Each leg of a 2.7 kg walking robot ends in a bare metal blade. It needs a foot that grips tables and floors and doesn't scratch them.
- The blade is 2 mm thick. Its tip is a half-round of 2.2 mm radius, and it widens to about 6.2 mm at 8 mm behind the centre of that round.
- The foot must hold on the blade by itself while the leg lifts and swings, yet a pupil must be able to pull a worn one off and put on another without glue.
- Up to 15 N, at every step, with the leg leaning at changing angles in both directions.
- Dry indoor floors.
- 900 a year, plus spares.

Grip, softness and a hold without glue all point to rubber. I mould the cap in natural rubber; the part is tiny and 900 a year plus spares carry a simple mould, with a blade on a slide to form the pocket.

The pocket copies the tip but is 0.4 mm smaller in both width and thickness, so the rubber is stretched over the metal and clamps it. It reaches 8 mm behind the centre of the tip's round, so about 10 mm of blade sits inside.

The mouth is 8.8 x 4 mm, which leaves 1.2 mm of rubber on each flat side of the 1.6 mm pocket. Toward the ground the cap changes to 6.4 x 6.2 mm, nearly as thick as it is wide, and its end is rounded to 2.8 mm. So it meets the floor on a round surface whichever way the leg leans. Between the metal and the floor lie 3.8 mm of rubber.

CAD program (build123d, mm):

```python
"""Foot cap."""

from build123d import *

SHEET = 2  # all plates
SERVO_L = 40.3
SERVO_W = 20
SERVO_MID = SERVO_L / 2 - 10  # the shaft lies 10 from one end
RIB_W = 1.4
RIB_L = 4.5
HOLDER_GAP = 41
SHIN_HEAD, SHIN_HEAD_R = (-9, 4.5), 15
SHIN_BACK, SHIN_BELLY, SHIN_HEEL = (32, 20.7), (70, 1.9), (33, -10)
SHIN_TIP, SHIN_TIP_R = (114.5, 9.5), 2.2
SHIN_PLAY = 0.3  # round the servo and its ribs
CAP_TURN, CAP_FROM, CAP_TO, CAP_MOUTH, CAP_END, CAP_R = -6, -8, 6, (8.8, 4), (6.4, 6.2), 2.8
CAP_GRIP = 0.4  # the rubber is stretched this much over the tip


def polar(length, angle):
    return Vector(length, 0).rotate(Axis.Z, angle)


def shin_outline():
    """The tapered shin, knee at the origin; it reaches round the servo from the outer side."""
    head, tip = Vector(SHIN_HEAD), Vector(SHIN_TIP)
    crown, chin = head + polar(SHIN_HEAD_R, 95), head + polar(SHIN_HEAD_R, 270)
    toe = [tip + polar(SHIN_TIP_R, angle) for angle in (80, 0, -88)]
    with BuildSketch(mode=Mode.PRIVATE) as sketch:
        with BuildLine():
            ThreePointArc(chin, head + polar(SHIN_HEAD_R, 180), crown)
            ThreePointArc(crown, SHIN_BACK, toe[0])
            ThreePointArc(toe)
            ThreePointArc(toe[2], SHIN_BELLY, SHIN_HEEL)
            Polyline(SHIN_HEEL, (0, SHIN_HEEL[1]), chin)
        make_face()
        with Locations((SERVO_MID, SERVO_W / 2 + SHIN_PLAY)):
            Rectangle(HOLDER_GAP, 2 * SERVO_W, align=(Align.CENTER, Align.MAX), mode=Mode.SUBTRACT)
        fillet([v for v in sketch.vertices() if abs(abs(v.X - SERVO_MID) - HOLDER_GAP / 2) < 0.01], 1)
        with Locations((SERVO_MID, 0)):
            SlotOverall(SERVO_L + 2 * RIB_L + RIB_W + 2 * SHIN_PLAY, RIB_W + 2 * SHIN_PLAY, mode=Mode.SUBTRACT)
    return sketch.sketch


CAP_PLACE = Pos(*SHIN_TIP) * Rot(0, 0, CAP_TURN)


def cap_body():
    """Flat at its mouth, round at the ground."""
    with BuildPart(mode=Mode.PRIVATE) as part:
        for x, (wide, thick) in ((CAP_FROM, CAP_MOUTH), (CAP_TO, CAP_END)):
            with BuildSketch(Plane.YZ.offset(x)):
                RectangleRounded(wide, thick, 0.48 * thick)
        loft()
        fillet(part.faces().sort_by(Axis.X)[-1].edges(), CAP_R)
    return part.part


def cap_room():
    """The shin's tip, a little thinner, so that the rubber grips it."""
    with BuildPart(mode=Mode.PRIVATE) as part:
        with BuildSketch():
            add(CAP_PLACE.inverse() * shin_outline())
            Rectangle(-4 * CAP_FROM, SERVO_W, mode=Mode.INTERSECT)
            offset(amount=-CAP_GRIP / 2)
        extrude(amount=(SHEET - CAP_GRIP) / 2, both=True)
    return part.part


with BuildPart() as part:
    add(cap_body())
    add(cap_room(), mode=Mode.SUBTRACT)

result = part.part
```
